Two round leads, each 4 mm thick, leave a motor's brake and encoder through a slot in their plastic cover. The slot has to be closed round them against spray.

Measure from the motor's rear face. The cover's wall is 2 mm thick and its rim stands at 1 mm. A foam ring on the motor, 1.5 mm thick when free, fills the gap under the rim and runs on across the slot's mouth. The slot is open at the rim and ends at 44 mm, where it is 9 mm wide. Both its edges lean outward by 3.5° toward the rim. The leads cross the wall on the slot's centre line at 17 and 38 mm. They are already connected when the cover slides on toward the motor, so nothing can be threaded over their ends. The leads hang from a moving suspension arm and tug a little. 480 a year, for outdoor use.

The leads cannot be threaded, so the seal has to open. I cut a strip of 2 mm EPDM, as thick as the cover's wall, with a 4 mm hole for each lead. A 0.2 mm slit runs from the motor's end through the first hole to the second, and the strip is clipped over both leads sideways.

The strip's edges lean by the same 3.5° as the slot's, and it is about 0.2 mm wider on each side. As the cover slides home, its slot acts as a wedge and squeezes the slit shut round the leads. Wet sealant fills what remains and bonds the strip to the cover. It has to be a grade that sticks to EPDM, which common silicone hardly does.

It runs from 1.1 to 43.9 mm, so that it does not hold the cover off the motor. Its near end still presses 0.4 mm into the foam ring. The outline is flat, so a laser cuts it from sheet rubber.

CAD program (FreeCAD, mm):

```python
"""Lead seal."""

import math
import FreeCAD as App
import Part
from FreeCAD import Vector

SEAM = 1
COVER_WALL = 2
COVER_GAP = SEAM
COVER_SLOT = 9
COVER_SLOT_L = 44
LEAD_Z = (17, 38)
LEAD_SLIT = 0.2
SHUT_OFF = 3.5  # degrees: the slot's edges lean so far, since core and cavity shut along them


def slope(degrees):
    return math.tan(math.radians(degrees))


def pierced(holes):
    """Round holes, given as (points, diameter), to subtract from a sketch."""
    return [
        Part.Face(Part.Wire(Part.makeCircle(d / 2, Vector(x, y, 0))))
        for points, d in holes
        for x, y in points
    ]


def make_lead_seal():
    """Slit lengthwise, it is clipped over the two leads first; the cover's tapered slot then slides over it on wet sealant and squeezes it shut. x counts from the motor's back."""
    first, last = COVER_GAP + 0.1, COVER_SLOT_L - 0.1
    ends = [(x, COVER_SLOT / 2 + LEAD_SLIT + (last - x) * slope(SHUT_OFF)) for x in (last, first)]
    points = [Vector(x, y, 0) for x, y in ends] + [Vector(x, -y, 0) for x, y in ends[::-1]]
    profile = Part.Face(Part.makePolygon(points + points[:1]))
    for hole in pierced([([(z, 0) for z in LEAD_Z], 4)]):
        profile = profile.cut(hole)
    slit = Part.makePlane(LEAD_Z[-1], LEAD_SLIT, Vector(0, -LEAD_SLIT / 2, 0))
    profile = profile.cut(slit)
    strip = profile.extrude(Vector(0, 0, COVER_WALL))
    return strip.removeSplitter()


result = make_lead_seal()
Part.show(result)
```
